Two box beams run rearward from the body of a subsea crawler, and each needs a top and a bottom plate, so four a year. Each beam has two upright webs, 76 thick and 400 apart over their outer faces, and is 450 high in all. It starts at the body's rear wall, and rests on a brace 600 behind the wall and on a post 2,600 behind it. On top, across both beams, lie a hose plate 700 long, centred over the posts, and a seat for a 0.9 t electrical box over the braces. Lifting can double that weight. All joints are open to sea water.

This is a plain flame-cut rectangle of S355, 2,990 × 440 × 76, used alike above and below. It runs 40 past the hose plate's rear edge, which lies at 2,950, so that this can be welded all along. At 440 it stands 20 proud of each web, and that ledge takes an outside fillet weld without a bevel.

Stress doesn't set the thickness. Even 20 kN in the middle of the 2 m span makes only 10 kN·m, and with the flanges 374 apart that is about 1 MPa. I use the webs' own 76 mm plate because all four flanges then come from stock that is bought anyway. The price is a heavy beam.

The part in CadQuery (millimetres):

```python
"""Truss flange. The origin lies 3,700 ahead of the body's rear wall, on the beam's centre line and the plate's underside; +x points to the rear."""

import cadquery as cq

T76 = 76.2
BEAMS_X = (1220, 3450)
BEAM_W = 500
BODY_REAR = BEAMS_X[1] + BEAM_W / 2
KEEL = 400
TRUSS_L = 3000

result = (
    cq.Workplane("XY", origin=(BODY_REAR, 0, 0))
    .box(TRUSS_L - 10, KEEL + 40, T76, centered=(False, True, False))
)
```
